Please design the fixed arm that carries a camera gimbal's roll motor. It hangs under a 1.5 mm plate; datum is the middle of the plate's underside. The plate has 2.7 mm holes 12.5 mm ahead and 0.5 mm behind.

The roll axis runs fore and aft, 52.5 mm below. The motor sits behind a rear-facing seat 24.5 mm behind the datum. It has a 14.97 mm register, 1 mm long, and three M2.5 threads on a 21 mm circle. Its 14 mm flange comes forward through the seat, to the moving arm's 14 mm hub. The moving arm's bar ends 11 mm behind the datum. A 2.5 mm pin on it, 13 mm from the axis, level and to the right as seen from the front, reaches back to 13 mm; it must be stopped 48 degrees either way.

The moving parts and camera weigh 0.18 kg; take them as 40 mm ahead of the datum, at 3 g. 2,000 a year.

The plate's holes lie ahead of the motor's seat, so the arm is cranked: a foot under the plate, a slope backward, then a neck down to a cup round the roll axis. The neck is 8 x 5 mm. Its load, 0.18 × 9.81 × 3 = 5.3 N, acts about 55 mm ahead and bends it to 9 MPa, so strength is ample in aluminium 6061-T6.

It is milled from the solid, which keeps seat and foot true to each other. The seat is 3.5 mm thick, with a 15 mm hole that centres the register and passes the flange. Three countersunk screws enter from the front.

The cup is 28 mm outside and 24 mm inside. It reaches forward to 12 mm, 1 mm from the moving bar, so the pin dips 1 mm into a curved notch in its rim. The notch, 1.5 mm deep, ends where the pin has turned 48 degrees each way. Two M2.5 threads in the foot meet the plate.

The part in CadQuery (millimetres):

```python
"""Gimbal hanger. Cranked arm from the lower damper plate to the cup of the roll motor."""

from math import asin, cos, degrees, dist, radians, sin
import cadquery as cq

PLATE_T = 1.5
M25 = 2.5
M25_CLEAR = 2.7
M25_SINK = 5.6
TAP_DEPTH = 5.2  # M2.5 threads: the front one is blind, the rear one runs through the foot, 4 thick there
CARRIER_DROP = 15
DAMPER_GAP = 9.5
MOUNT_Z = -CARRIER_DROP - PLATE_T  # underside of the upper damper plate
TRAY_Z = MOUNT_Z - DAMPER_GAP - PLATE_T  # underside of the lower one
PILOT_D = 15
BASE_SCREW_R = 10.5
BASE_SCREW_ANGLES = (60, 180, 300)
SEAT_D, SEAT_T = 28, 3.5  # the disc of an arm that a motor is screwed to
ROLL_Z = -80
ROLL_RANGE = 45
OVERRUN = 3  # degrees from the controller's limits to the stops
ROLL_STOP = ROLL_RANGE + OVERRUN
STOP_PIN_D = 2.5
ROLL_PIN_R = 13
ROLL_TRACK = (5, 1.5)
CRANK_W, CUP_FRONT, CUP_BACK, CUP_BORE, CUP_BLEND = 8, 12, 24.5, 24, 6.5
CRANK_OUTLINE = [(-15, 0), (-15, -15), (CUP_FRONT, -27), (CUP_FRONT, -42), (17, -42), (17, -23.5), (-10, -11.5), (-10, -4), (4, -4), (4, 0)]
CRANK_R, CRANK_SCREWS = 3.2, (-12.5, 0.5)


def turned(x, y, angle):
    return x * cos(radians(angle)) - y * sin(radians(angle)), x * sin(radians(angle)) + y * cos(radians(angle))


CUP_Z = ROLL_Z - TRAY_Z
CUP_FLOOR = cq.Plane((0, CUP_BACK - SEAT_T, CUP_Z), xDir=(0, 0, 1), normal=(0, -1, 0))  # faces the open front of the cup
CUP_RIM = cq.Plane((0, CUP_FRONT, CUP_Z), xDir=(0, 0, 1), normal=(0, 1, 0))


def stop_track(plane, radius, width, first, last):
    """The way of a stop pin round a motor's axis; the pin meets its ends at these two angles."""
    short = 2 * degrees(asin((width - STOP_PIN_D) / 4 / radius))
    start, end = first + short, last - short
    middle = (start + end) / 2
    inner, outer = radius - width / 2, radius + width / 2
    return (
        cq.Workplane(plane)
        .moveTo(*turned(outer, 0, start))
        .threePointArc(turned(outer, 0, middle), turned(outer, 0, end))
        .threePointArc(turned(radius, width / 2, end), turned(inner, 0, end))
        .threePointArc(turned(inner, 0, middle), turned(inner, 0, start))
        .threePointArc(turned(radius, -width / 2, start), turned(outer, 0, start))
        .close()
    )


def crank_front():
    """The gimbal hanger along y, in x and z."""
    return (
        cq.Workplane("XZ")
        .moveTo(0, CUP_Z / 2)
        .rect(CRANK_W, -CUP_Z)
        .extrude(CUP_BACK + 1, both=True)
        .moveTo(0, CUP_Z)
        .circle(SEAT_D / 2)
        .extrude(CUP_BACK + 1, both=True)
        .edges("|Y")
        .filter(lambda e: CUP_Z + 1 < e.Center().z < -1)
        .fillet(CUP_BLEND)
    )


def crank_side():
    """The gimbal hanger along x, in y and z."""
    corners = [CRANK_OUTLINE[k] for k in (1, 2, 5, 6, 7)] + [(CRANK_OUTLINE[5][0], CUP_Z + SEAT_D / 2)]
    return (
        cq.Workplane("YZ")
        .polyline(CRANK_OUTLINE)
        .close()
        .extrude(SEAT_D, both=True)
        .moveTo((CUP_FRONT + CUP_BACK) / 2, CUP_Z)
        .rect(CUP_BACK - CUP_FRONT, SEAT_D)
        .extrude(SEAT_D, both=True)
        .edges("|X")
        .filter(lambda e: any(dist((e.Center().y, e.Center().z), corner) < 0.01 for corner in corners))
        .fillet(CRANK_R)
    )


base_screws = [turned(BASE_SCREW_R, 0, a) for a in BASE_SCREW_ANGLES]

hanger = (
    crank_front()
    .intersect(crank_side())
    .copyWorkplane(cq.Workplane(CUP_FLOOR))
    .circle(CUP_BORE / 2)
    .cutBlind(CUP_BACK)
    .copyWorkplane(cq.Workplane(CUP_FLOOR))
    .pushPoints(base_screws)
    .circle(M25_SINK / 2)
    .cutBlind(CUP_BACK - CUP_FRONT)
    .copyWorkplane(cq.Workplane(CUP_FLOOR))
    .hole(PILOT_D)
    .copyWorkplane(cq.Workplane(CUP_FLOOR))
    .pushPoints(base_screws)
    .cskHole(M25_CLEAR, M25_SINK, 90)
    .copyWorkplane(cq.Workplane("XY"))
    .pushPoints([(0, y) for y in CRANK_SCREWS])
    .hole(M25, TAP_DEPTH)
)
roll_track = stop_track(CUP_RIM, ROLL_PIN_R, ROLL_TRACK[0], 90 - ROLL_STOP, 90 + ROLL_STOP).extrude(ROLL_TRACK[1])

result = hanger.cut(roll_track)
```
